- Two bed sections of a robot track butt together. Their main bolts lie outside the beams; this piece ties the beams' inner faces across the joint.
- Datum: the joint line, at the pads' mid-height.
- It seats on two faced pads, 70 × 70 mm and 12 mm thick, centred 55 mm either side of the joint.
- Each pad has two tapped M10 holes, 18 mm above and below its middle.
- Worst load: 10 kN pulling the joint apart, when a loaded carriage hits the end stop.
- Indoors, with some coolant mist.
- Quantity: 80 a year.

Without a tie on this side, a pull on the beams could open the joint's inner edge, since the bolts are all outside. A flat bar across both pads does the work: 180 × 70 × 10 mm, which covers the two pads exactly.

S235 is ample. Through the two holes, the section is (70 - 22) × 10 = 480 mm², so 10 kN gives 21 MPa.

The four holes are 11 mm for M10 screws. That play lets the key go on after the joint is already located, without fighting it. The price is that a full crash may slip the key by the play; each screw then bears 5 kN, or 50 MPa on the plate.

At 10 mm thick, an M10 × 20 screw still gets 10 mm of thread in the pad. The blank is laser-cut, the holes are drilled in a jig, and the piece is blackened, so it brings no paint between the seats. The pads' faces come under rust-preventive lacquer, which is washed off where the key seats before it goes on.

The model, in build123d:

```python
"""Side key, lying flat: x runs along the bed from the joint line, y points up from the pads' mid-height, and z = 0 seats on the pads."""

from build123d import *

A, B = ENDS = (-1, 1)  # the two sides of the joint
CLEAR = {4: 4.5, 5: 5.5, 6: 6.6, 8: 9, 10: 11, 12: 13.5, 16: 18, 20: 22}  # ISO 273 clearance holes, medium; that for M16 is rounded up from 17.5
KEY_T = 10
SIDE_PAD = 70
SIDE_PAD_HOLES = (-18, 18)
PAD_Y = 55  # from a section's end to the screws of its splice keys
w = 2 * PAD_Y + SIDE_PAD
l = SIDE_PAD
t = KEY_T
holes = [(end * PAD_Y, y, CLEAR[10]) for end in ENDS for y in SIDE_PAD_HOLES]
r = 3

with BuildPart() as plate:
    with BuildSketch():
        RectangleRounded(w, l, r) if r else Rectangle(w, l)
        for x, y, d in holes:
            with Locations((x, y)):
                Circle(d / 2, mode=Mode.SUBTRACT)
    extrude(amount=t)

result = plate.part
```
